A panel positioner stands on four posts, which rise from hollow legs lying on the floor. Each post needs bracing toward the two free leg ends beside it, and this part does that.

- The post is 100 mm square with a 6 mm wall, and stands upright on the leg. From the leg's top to the deck plate it is 365 mm high.
- The leg is also 100 mm wide with a 6 mm wall. Its flat top runs at least 231 mm out from the post's face.
- When the positioner turns with peak torque, the deck pushes each post sideways with 2.7 kN.
- The deck's welds must stay accessible.
- People walk past, and the brace must have no sharp free edge.
- Eight are used in each positioner, 480 a year.

At the post's foot the push makes 2.7 kN × 365 mm = 1.0 kN m. The post alone would bear that at about 15 MPa, so the brace is there for stiffness. It spreads the moment along the leg's thin top wall instead of leaving it all at the post's edge.

A flat triangular plate does this. It is laser-cut from 10 mm S235 and welded upright on the centre line of post and leg. It runs 225 mm along the leg, within the 231 mm of flat top, and 345 mm up the post. That leaves 20 mm under the deck for the welding torch.

The two tips are blunt, 30 mm high at the leg's end and 25 mm wide at the top, so that the welds don't burn away a point. Every free edge, along the slope and round both tips, is broken before painting.

The model, in OpenSCAD:

```openscad
// Foot rib, drawn lying flat: x runs out from the post's face, y up from the leg's top, and z through the thickness from its middle.

$fn = 96;

LEG = 100;
FOOT_PAD_T = 5;
LEG_TOP = FOOT_PAD_T + LEG;
DECK_Z = 470;
WEB_T = 10;

FOOT_RIB = [
    [0, 0],
    [225, 0],
    [225, 30],
    [25, DECK_Z - LEG_TOP - 20],
    [0, DECK_Z - LEG_TOP - 20]
];

module plate(points, thickness, start = 0) {
    translate([0, 0, start])
        linear_extrude(height = thickness)
            polygon(points);
}

module foot_rib() {
    plate(FOOT_RIB, WEB_T, start = -WEB_T / 2);
}

foot_rib();
```
